- Sits on each end of a cylinder's carriage, sweeps dirt off a steel cover band and presses the band down as the carriage leaves it.
- Heights are from the barrel's top, distances outward from the carriage's end face.
- Carriage: 20 mm wide, from 0.8 to 10 high, where the load plate lies. Two M2.5 threads at 6 high, 6.5 each side.
- The carriage's end has an opening 9.4 mm wide up to 3.6 high, and above it a channel 6 mm wide up to 8.
- Band: 9 mm wide, its top at 0.85 below the barrel's top. It comes down out of the carriage and is flat from 6 mm outward.
- The carriage's end can lift about 0.3 mm under thrust; contact must not be lost.
- 15 mm free outward at the end of travel. Speed 1.5 m/s, dust and chips. 3,000 a year.

The lip has to follow a carriage that lifts 0.3 mm, so it must be a spring. I mould the whole wiper in acetal, which is springy and slides well on steel.

The middle of the lip is a tongue 8.4 mm wide and 1.1 mm thick. Gaps of 1 mm at its sides and a slit above cut it free. The slit runs 1 mm past the carriage's face, so the tongue bends over 8.5 mm, though the wiper is only 7.5 mm thick. Its root is a lug inside the carriage's opening.

The scraping edge is at the outer face, where the band already lies flat. It is moulded 0.8 mm lower than the band's top, which gives a preload of an estimated 7 N when new. The tongue always stands bent, and acetal so held loses about half its force in some 1,000 hours: it then springs back only about 0.4 mm at once, which still covers the 0.3 mm of lift. An edge only 0.5 mm low would hold contact while the wiper is new, but would then spring back about 0.25 mm and leave the band by 0.05 mm. With the tongue lifted by 0.8 mm, the 1 mm slit leaves it 0.2 mm of room.

The body ends 0.3 mm above the barrel and 0.2 mm below the load plate. A hollow pilot, 5.6 mm wide, fits the 6 mm channel and centres the wiper. Slit and screw counterbores open outward, so the mould parts straight.

CAD program (FreeCAD, mm):

```python
"""Wiper. x runs outward from the carriage's end face; z runs up from the barrel's underside, so the barrel's top is at z = 43."""

import math
import FreeCAD as App
import Part
from FreeCAD import Vector

RECESS_Z = 42
COVER_T = 0.15
DRAFT = 1
CARRIAGE_W = 20
TOP_Z = 53
EDGE = 0.8
WIPER_L, WIPER_LOW_Z, SLIT_Z, SLIT_DEEP = 7.5, 43.3, (44.1, 45.1), 5
WIPER_TOP_Z = TOP_Z - 0.2  # clear of the load
TONGUE_W, TONGUE_Z, TONGUE_ROOT, TONGUE_GAP = 8.4, 43, -1, 1  # the middle of the lip is a long sprung tongue
LUG_L, LUG_TOP_Z, LUG_HEEL = 2.6, 46.4, 0.6  # its root, inside the carriage
SCRAPER_EDGE, SCRAPER_L, LIP_PRESS = 0.5, 1.7, 0.8  # its tip is drawn free: the band lifts it so far, with 7 N when new; half of it must outlast the carriage's lift
WIPER_SCREWS = [(-6.5, 49), (6.5, 49)]
WIPER_SINK_D = 5
WIPER_SEAT_X = 4.5
WIPER_CLEAR = 3
PILOT_W, PILOT_H, PILOT_Z, PILOT_L, PILOT_WALL, WIPER_POCKET = 5.6, 4.8, 48.55, 1.2, 1, 5
CORE_DRAFT = 0.6


def both(half):
    """An outline from its right half."""
    return [*half, *[(-y, z) for y, z in reversed(half)]]


def polygon(x, outline):
    """A closed wire across x from (y, z) points."""
    points = [Vector(x, y, z) for y, z in outline]
    return Part.makePolygon(points + points[:1])


def rounded(x, z, wide, high, radius):
    """A rectangle across x with round corners, centred on (0, z)."""
    arcs = []
    for i, (side, up) in enumerate(((1, 1), (-1, 1), (-1, -1), (1, -1))):
        centre = Vector(x, side * (wide / 2 - radius), z + up * (high / 2 - radius))
        angles = [math.radians(90 * i + a) for a in (0, 45, 90)]
        arcs.append([centre + Vector(0, radius * math.cos(a), radius * math.sin(a)) for a in angles])
    edges = []
    for i, arc in enumerate(arcs):
        edges.append(Part.Arc(*arc).toShape())
        edges.append(Part.LineSegment(arc[2], arcs[(i + 1) % 4][0]).toShape())
    return Part.Wire(edges)


def drafted_block(start, end, y, wide, low, high, taper):
    """A block along x, centred on y, that narrows by the taper from start to end."""
    inset = abs(end - start) * math.tan(math.radians(taper))
    wires = []
    for x, d in ((start, 0), (end, inset)):
        left, right = y - wide / 2 + d, y + wide / 2 - d
        wires.append(polygon(x, [(left, low + d), (right, low + d), (right, high - d), (left, high - d)]))
    return Part.makeLoft(wires, True, True)


def drafted_pad(start, end, z, wide, high, radius, taper):
    """The same with round corners, centred on (0, z)."""
    inset = abs(end - start) * math.tan(math.radians(taper))
    return Part.makeLoft(
        [
            rounded(start, z, wide, high, radius),
            rounded(end, z, wide - 2 * inset, high - 2 * inset, radius - inset),
        ],
        True,
        True,
    )


def wiper_openings():
    """What opens outward in the wiper: the slit over its lip, deeper over the tongue, and the counterbores."""
    low, high = SLIT_Z
    openings = []
    for wide, deep in ((CARRIAGE_W + 2, SLIT_DEEP), (TONGUE_W + 2.5 * TONGUE_GAP, WIPER_L - TONGUE_ROOT)):
        openings.append(drafted_block(WIPER_L, WIPER_L - deep, 0, wide, low, high, CORE_DRAFT))
    out = Vector(1, 0, 0)
    for y, z in WIPER_SCREWS:
        openings.append(Part.makeCone(WIPER_CLEAR / 2 - 0.05, WIPER_CLEAR / 2, WIPER_SEAT_X, Vector(0, y, z), out))
        openings.append(Part.makeCone(WIPER_SINK_D / 2 - 0.04, WIPER_SINK_D / 2, WIPER_L - WIPER_SEAT_X, Vector(WIPER_SEAT_X, y, z), out))
    return openings


w, low = CARRIAGE_W / 2, RECESS_Z + COVER_T - LIP_PRESS

sections = []
for x, d in ((WIPER_L, 0), (0, WIPER_L * math.tan(math.radians(CORE_DRAFT)))):
    edge = EDGE - (2 - math.sqrt(2)) * d  # the bevel shortens as the outline shrinks
    side, top = w - d, WIPER_TOP_Z - d
    sections.append(polygon(x, both([(side, WIPER_LOW_Z + d), (side, top - edge), (side - edge, top)])))
body = Part.makeLoft(sections, True, True)

# tongue with its lug and scraper, cut free at both sides
tongue = drafted_block(WIPER_L, -LUG_L, 0, TONGUE_W, TONGUE_Z, LUG_TOP_Z, CORE_DRAFT)
heel = min(tongue.Edges, key=lambda e: (round(e.CenterOfMass.x, 3), e.CenterOfMass.z))
tongue = tongue.makeChamfer(LUG_HEEL, [heel])

profile = [
    (WIPER_L, low),
    (WIPER_L, WIPER_LOW_Z),
    (WIPER_L - SCRAPER_L, WIPER_LOW_Z),
    (WIPER_L - SCRAPER_EDGE, low),
    (WIPER_L, low),
]
scraper = Part.Face(Part.makePolygon([Vector(x, -TONGUE_W / 2, z) for x, z in profile]))
scraper = scraper.extrude(Vector(0, TONGUE_W, 0))

wiper = body.fuse(tongue).removeSplitter()
wiper = wiper.fuse(scraper).removeSplitter()
for y in (-(TONGUE_W + TONGUE_GAP) / 2, (TONGUE_W + TONGUE_GAP) / 2):
    wiper = wiper.cut(drafted_block(WIPER_L, 0, y, TONGUE_GAP, low, sum(SLIT_Z) / 2, -CORE_DRAFT))

pilot = drafted_pad(0, -PILOT_L, PILOT_Z, PILOT_W, PILOT_H, 0.8, 5)
wiper = wiper.fuse(pilot).removeSplitter()
pocket = drafted_pad(-PILOT_L, WIPER_POCKET, PILOT_Z, PILOT_W - 2 * PILOT_WALL, PILOT_H - 2 * PILOT_WALL, 0.5, DRAFT)
wiper = wiper.cut(pocket)

for opening in wiper_openings():
    wiper = wiper.cut(opening)

result = wiper.removeSplitter()
Part.show(result)
```
